Once in nine strokes, a press tool forms a locating dimple in 0.5 mm stainless strip, from below. Design the punch. Heights are from the die face on which the strip lies.

- Dimple: 1 to 2 mm high. On all other strokes the punch stays below the die face.
- Bore: 12 mm down to -15, then a 20 mm well down to -45.
- A sliding cam carries the punch from below: at -48.1 when idle, -45.1 when raised. Between them is a ramp, 3 mm high over 12 mm, which pushes sideways.
- The idle part of the cam is 22 mm long, with the punch's axis 6 mm from the ramp.
- A spring of 18 mm outside diameter sits in the well and presses the punch down, with up to 49 N.
- Blow on the tip: up to 7 kN, when raised.
- Oily; 4 needed a year.

The length follows from the two cam heights. At 46.5 mm the tip rests 1.6 mm below the die face and rises 1.4 mm above it.

The ramp pushes sideways, so the punch is guided twice: an 11.96 mm stem in the upper bore and a 19.94 mm head in the well. The head is 10 mm high and its shoulder carries the spring.

Under the head a cone runs from a 10 mm flat to full width over 2 mm. It rises at 22° against the ramp's 14°, so it clears the ramp, and it lets the wide head sit in the valley close to the ramp's foot. The rim of the flat is what rides up the ramp. It is drawn sharp and would score the cam, so round it to 0.5 mm before hardening.

The tip has a 1.5 mm bevel, which leaves a 9 mm flat, so it forms the strip without a sharp cutting edge. On that flat 7 kN gives 111 MPa, little for D2 at 60 HRC. The punch is turned and hardened; stem and head are then ground in one holding so that both guides share an axis.

CAD program (OpenSCAD, mm):

```openscad
// Seam punch, tip up. z = 0 is the flat under the head, which rests on the cam,
// 48.1 mm below the die face when idle.

$fn = 96;

PLAY = 0.04;  // running and slip fits, on the diameter
DIE_T = 45;
CAM_RISE = 3;
PUNCH_D = 12;
PUNCH_HEAD_D = 19.94;
PUNCH_HEAD_H = 10;
PUNCH_HEEL = [[10, 0], [PUNCH_HEAD_D, 2]];  // a cone steeper than the cam's ramp, to clear it
PUNCH_L = DIE_T + CAM_RISE / 2;

// A piece revolved about z from the corners [diameter, z] of its section.
module turned(profile) {
    rotate_extrude()
        polygon([for (p = profile) [p[0] / 2, p[1]]]);
}

// The corners of one diameter, chamfered at its top end.
function barrel_top(d, z1, edge = 1) = [[d, z1 - edge], [d - 2 * edge, z1]];

d = PUNCH_D - PLAY;

turned(concat(
    [[0, 0]],
    PUNCH_HEEL,
    barrel_top(PUNCH_HEAD_D, PUNCH_HEAD_H, 0.5),
    [[d, PUNCH_HEAD_H]],
    barrel_top(d, PUNCH_L, CAM_RISE / 2),
    [[0, PUNCH_L]]
));
```
